Fixtures are clamped to a thin tooling plate in a welding positioner. The plate needs stiffening along its length, with two of these pieces on each plate and 800 a year.

Measured from the plate's middle:

- The plate is 8 mm steel. Large windows leave a middle strip 198 mm wide, and the pieces lie on top of it, 80 mm to each side of the centre line.
- Two cross bars support the plate from below. Their inner edges are at ±166 mm along its length.
- Under each piece, the plate has two M8 threaded through holes at ±178 mm, with screws from below. Spatter from above must not get into these threads.
- Up to 2,500 N may rest on the strip between the bars.
- No more than 15 mm of height is free above the plate.

Alone, the 8 mm strip would sag by 2,500 × 332³ / (48 × 210,000 × 8,450) = 1.1 mm between the bars. Two flat bars of 24 by 10 mm, welded on top, raise its second moment from 8,450 to about 42,000 mm⁴ and bring that down to 0.2 mm.

Each is 464 mm long, so it runs over both cross bars and ends on supported plate. That length also covers the two threaded holes, and the 24 mm width shuts them fully against spatter.

The rib is S235 flat bar, sawn to length and otherwise left as it comes. It needs no holes, because the screws end below it. It is welded to the plate before the plate's pin holes are reamed, and painted with it.

The part in FreeCAD (millimetres):

```python
"""Rib. Its length runs along z and its height along y; the plate's middle is at z = 758."""

import FreeCAD as App
import Part
from FreeCAD import Vector

RIB = (24, 10)
RIB_X = (528, 992)


def make_rib():
    corner = Vector(-RIB[0] / 2, -RIB[1] / 2, RIB_X[0])
    return Part.makeBox(RIB[0], RIB[1], RIB_X[1] - RIB_X[0], corner)


result = make_rib()
Part.show(result)
```
